A speed log with a flat flange, 120 mm across, has to sit on the round underside of a hull of 115 mm radius, and this part goes between them. The flange must lie 125 mm from the hull's axis, so that the seals on the log's 30 mm neck come to lie in the hull's wall. Under the flange the log has a boss 80 mm across that reaches to 1 mm from the hull. Four M4 screws run from the flange into the hull, at 46 mm along the hull and 27 mm across it from the log's axis. At 300 m the sea pushes the log inward with 2.1 kN on its neck, and none of that may go through the boss. The place is always wet. Twelve are needed a year.

One face must be flat and the other follow the hull, which is awkward to machine and simple to print. PA12 suits, since it stands sea water.

The saddle is a round block of 122 mm, a millimetre larger than the flange all round. Its face toward the hull is hollowed to the hull's 115 mm radius. That leaves 10 mm of height along the hull's crown and about 27.5 mm at the sides.

A bore of 81 mm clears the boss, so the inward push goes through the saddle alone. Spread over the ring under the flange, 2,100 N / 6,150 mm² is 0.34 MPa, too little for nylon to creep.

Four 4.5 mm holes let the log's own screws pass and clamp the saddle, which needs no fastening of its own.

CAD program (build123d, mm):

```python
"""Log saddle, drawn upside down: the origin is on the hull's axis, X runs along the hull, and Z points out through the log, which is down on the vehicle."""

from typing import NamedTuple
from build123d import *

DOWN = (Align.CENTER, Align.CENTER, Align.MAX)
SIDES = (-1, 1)
CLEAR = {2.5: 2.9, 3: 3.4, 4: 4.5, 5: 5.5, 6: 6.6, 8: 9}


def corners(dx, dy, z=0):
    return [Pos(i * dx / 2, j * dy / 2, z) for i in SIDES for j in SIDES]


def lifted(places, height):
    return [place * Pos(0, 0, height) for place in places]


class Holes(NamedTuple):
    """A line of a hole table. Each place is a mouth that looks out of the piece; `above` is the stock over it."""
    kind: str
    places: list
    d: float
    depth: float = 0
    above: float = 0
    through: bool = True
    pitch: float = 0
    sink: float = 0

    @property
    def core(self):
        """Tap drill, and how deep it goes."""
        return round(self.d - self.pitch, 2), self.depth + (0 if self.through else 1.6 * self.pitch)


def drilled(places, d, depth, above=0, sink=0, through=True):
    return Holes("drill", places, d, depth, above, through, sink=sink)


def cut_holes(table):
    for hole in table:
        with Locations(*lifted(hole.places, hole.above)):
            Cylinder(hole.d / 2, hole.above + hole.depth, align=DOWN, mode=Mode.SUBTRACT)
        with Locations(*hole.places):
            if hole.kind == "tap" and not hole.through:
                Cylinder(hole.core[0] / 2, hole.core[1], align=DOWN, mode=Mode.SUBTRACT)
            if hole.sink:
                Cone(hole.d / 2, hole.sink / 2, (hole.sink - hole.d) / 2, align=DOWN, mode=Mode.SUBTRACT)


R = 115
SADDLE_SCREW_Y = 27
LOG_D = 120
LOG_SEAT = 125
LOG_SCREW_X = 46
LOG_SCREWS = corners(2 * LOG_SCREW_X, 2 * SADDLE_SCREW_Y)
d = LOG_D + 2
seat = LOG_SEAT
bore = 81
screws = LOG_SCREWS

with BuildPart() as part:
    with Locations((0, 0, seat)):
        Cylinder(d / 2, seat - 90, align=DOWN)
    Cylinder(R, 2 * d, rotation=(0, 90, 0), mode=Mode.SUBTRACT)
    cut_holes([drilled([Pos(0, 0, seat)], bore, seat - 90), drilled(lifted(screws, seat), CLEAR[4], seat - 90)])

result = part.part
```
